Each half of a split pitch axle runs from a yoke under a model aircraft out to a bearing. At the inner end it is pinched in a 12.03 mm socket, 13 mm deep, whose floor has an 8 mm hole; at the outer end a cap with a 12.1 mm socket, also 13 mm deep, is bonded on and cross-bolted with M3, 6.5 mm from the socket's floor. The two floors are 157 mm apart. The bearing puts 16.5 N sideways on the axle, 163.5 mm from the yoke's mouth. Production is 200 pieces a year.

Stop, clamp and cap all want a 12 mm round with square ends, so I saw and face drawn 6061 tube to 157 mm. The faced inner end seats on the socket's floor and sets the axle's position lengthwise.

The wall is 2 mm. The 8 mm bore then matches the hole in the floor, and the tube's end bears round it. The wall also resists being crushed by the pinch screw. Bending at the yoke's mouth is 16.5 × 163.5 / 136 = 20 MPa, so the tube has strength to spare.

One 3.4 mm hole crosses the outer end, 6.5 mm in, for the M3 bolt that backs up the adhesive. The inner end has no hole, so the half can be turned to any angle before it is clamped. Both ends have 0.3 mm chamfers.

CAD program (FreeCAD, mm):

```python
"""Spindle."""

import FreeCAD as App
import Part
from FreeCAD import Vector

CLEAR = {2: 2.4, 3: 3.4, 4: 4.5, 5: 5.5, 6: 6.6, 8: 8.4}
TUBE_D, TUBE_CHAMFER = 12, 0.3
SPINDLE_WALL = 2
FORK_HALF = 212
FITTING = 15
TIP_LIP = 3
TIP_FACE = FORK_HALF - FITTING / 2
END_L = 29
END_SOCKET = 13
END_BOLT = 6.5
END_PLAY = 0.5
END_Y = TIP_FACE + TIP_LIP - END_PLAY - END_L
HANGER_IN = 32
HANGER_HEAD = 15
HANGER_SOCKET = 13
SPINDLE_Y = HANGER_IN + HANGER_HEAD - HANGER_SOCKET
SPINDLE_L = END_Y + END_SOCKET - SPINDLE_Y
SPINDLE_TUBE = (SPINDLE_L, SPINDLE_WALL, CLEAR[3], (SPINDLE_L - END_BOLT,))


def tube(length, wall, hole_d, holes):
    bar = Part.makeCylinder(TUBE_D / 2, length)
    rims = [e for e in bar.Edges if isinstance(e.Curve, Part.Circle)]
    bar = bar.makeChamfer(TUBE_CHAMFER, rims)
    bar = bar.cut(Part.makeCylinder(TUBE_D / 2 - wall, length))
    for z in holes:
        bar = bar.cut(Part.makeCylinder(hole_d / 2, 2 * TUBE_D, Vector(-TUBE_D, 0, z), Vector(1, 0, 0)))
    return bar


result = tube(*SPINDLE_TUBE)
Part.show(result)
```
